- Floor and end walls of a robot's control box, which holds its main electronics; 100 a year.
- Datum: middle of the floor's underside, x forward, y left, z up.
- Stands on four M4 risers at x ±66, y -27 and 47.
- A cover with 160 mm between its end walls slips over the ends, reaching down to z 33. Separate panels close the sides, 201 mm apart.
- Screws through cover and tray into the side panels: y ±93.5, at z 40 behind and z 62 in front.
- Arm mountings stand before the front wall up to z 53.
- Three 12 mm threaded sockets in the rear wall: y -52, -22 and 8, z 19.
- An electronics module slides in over the floor, held by one M3 screw at (-65, -82).
- Box and battery weigh up to 2 kg; knocks of 5 g. Dry rooms.

A 5 g knock on 2 kg is 98 N, about 25 N at each foot, so stiffness matters more than strength. In bending, 1 mm steel sheet is as stiff as 1.4 mm aluminium, and it is cheap to cut and fold. Powder coating protects it.

The tray is one blank folded to a U, 160 mm long outside, for the cover to slide over. The brief's 160 mm inside the cover leaves no play: powder coating of 0.06 to 0.1 mm on each of the four faces that meet makes the two overlap by 0.24 to 0.4 mm. The cover's designer is therefore asked for 160.8 mm between its end walls, which leaves 0.4 mm or more in all. The tray keeps its length, because the side panels' screw lugs go between its walls. They too have no play, 158 mm in 158 mm, and coating on the two inner faces makes them overlap by 0.12 to 0.2 mm. The panels' designer is asked to end each lug 0.3 mm further from its wall, which leaves 0.4 mm or more in all. The sides stay open for the panels and for the module.

The end walls differ in height because their screws do. The rear wall stops at 47 mm and the front wall at 69 mm, each 7 mm above its screws. The front pair sits high so that a driver passes over the arm mountings.

The module's screw goes into a clinch nut pressed in from below, which leaves the floor smooth for sliding. The socket holes are 12.2 mm. All holes are cut in the flat.

CAD program (OpenSCAD, mm):

```openscad
// Box tray.

$fn = 96;

SKIN = 1;
BEND = 2;  // inside radius of a bend
// ISO 273 fine clearance holes
CLEAR_M3 = 3.2;
CLEAR_M4 = 4.3;
CLINCH_HOLE = 4.2;  // M3 self-clinching nuts and standoffs
BAR_Y = 37;
BOX_Y = -10;
BOX_L = 162;
BOX_W = 201;
BOX_SCREW_IN = 7;
BOX_FOOT_X = 66;
BOX_SCREW_H = [40, 62];  // rear and front; the front pair lies above the arms' roots, where a driver reaches it
BOX_FEET = [for (x = [-BOX_FOOT_X, BOX_FOOT_X], y = [-BAR_Y, BAR_Y]) [x, y - BOX_Y]];
PLUG_YS = [-52, -22, 8];  // GX12 sockets
PLUG_H = 19;
PLUG_THREAD = 12;
MODULE_SCREW = [-65, -82];

half = BOX_L / 2 - SKIN;
rear_h = BOX_SCREW_H[0] + BOX_SCREW_IN;
front_h = BOX_SCREW_H[1] + BOX_SCREW_IN;

module rounded(r) {
    offset(r = r) offset(delta = -r) children();
}

// The section of the sheet: a closed rounded loop, cut open at the height of each wall.
module folded() {
    loop_h = front_h + 10;
    intersection() {
        difference() {
            rounded(BEND + SKIN)
                translate([-half, 0]) square([2 * half, loop_h]);
            rounded(BEND)
                translate([SKIN - half, SKIN]) square([2 * (half - SKIN), loop_h - 2 * SKIN]);
        }
        union() {
            translate([-half, 0]) square([2 * half, rear_h]);
            square([half, front_h]);
        }
    }
}

// Holes along z from start to end.
module drill(d, places, start = -200, end = 200) {
    for (p = places)
        translate([p[0], p[1], start]) cylinder(d = d, h = end - start);
}

module box_screw_holes() {
    y = BOX_W / 2 - BOX_SCREW_IN;
    rotate([90, 0, 90]) {
        drill(CLEAR_M3, [for (s = [-1, 1]) [s * y, BOX_SCREW_H[0]]], -BOX_L, 0);
        drill(CLEAR_M3, [for (s = [-1, 1]) [s * y, BOX_SCREW_H[1]]], 0, BOX_L);
    }
}

module tray() {
    difference() {
        rotate([90, 0, 0])
            linear_extrude(height = BOX_W, center = true) folded();
        box_screw_holes();
        rotate([90, 0, 90])
            drill(PLUG_THREAD + 0.2, [for (y = PLUG_YS) [y, PLUG_H]], -BOX_L, 0);
        drill(CLEAR_M4, BOX_FEET);
        drill(CLINCH_HOLE, [MODULE_SCREW]);
    }
}

tray();
```
